Between the cap and the foot of a skimmer's air silencer we need a shell that shows whether water has got in, at 1,000 a year. The foot's floor is the datum: its socket is 26.8 mm wide and 5 mm deep, with a 26 x 1.5 mm O-ring centred at 2.5 mm in a groove 28.6 mm across, and it must pull off by hand. The cap has a ring groove, 25.4 mm inside and 31.4 mm outside, whose floor is 62 mm above the datum; inside, two 8 mm pipes stand 6.5 mm either side of the axis, and the air is damp and salty, at a few kPa of suction at most.

The two ends ask for different diameters, which makes a taper, and a taper is what a mould likes. I mould the shell in clear acrylic, 62 mm long, from 26 mm outside at the foot to 31 mm at the cap. That is 2.3 degrees a side, so it leaves core and cavity freely.

The wall is 2 mm throughout. At the foot this gives a 22 mm bore, which clears the two pipes, 21 mm across together, by 0.5 mm a side.

The top end fits the cap's groove with 0.2 mm round its outside for cement. At the O-ring the shell is 26.2 mm across and leaves 1.2 mm for the 1.5 mm cord, a 20% squeeze that holds the foot and still lets a hand pull it off. A 0.5 mm chamfer on the lower edge leads it into the ring.

CAD program (CadQuery, mm):

```python
"""Silencer shell."""

import cadquery as cq

THIN = 2
EDGE = 1  # the lower edge's chamfer is half of this
SILENCER_L = 62
SHELL_TOP_D = 31
SHELL_FOOT_D = 26

low, high = SHELL_FOOT_D / 2, SHELL_TOP_D / 2

result = (
    cq.Workplane("XZ")
    .polyline([(low - THIN, 0), (low, 0), (high, SILENCER_L), (high - THIN, SILENCER_L)])
    .close()
    .revolve(360, (0, 0, 0), (0, 1, 0))
    .faces("<Z")
    .edges(cq.selectors.RadiusNthSelector(-1))
    .chamfer(EDGE / 2)
)
```
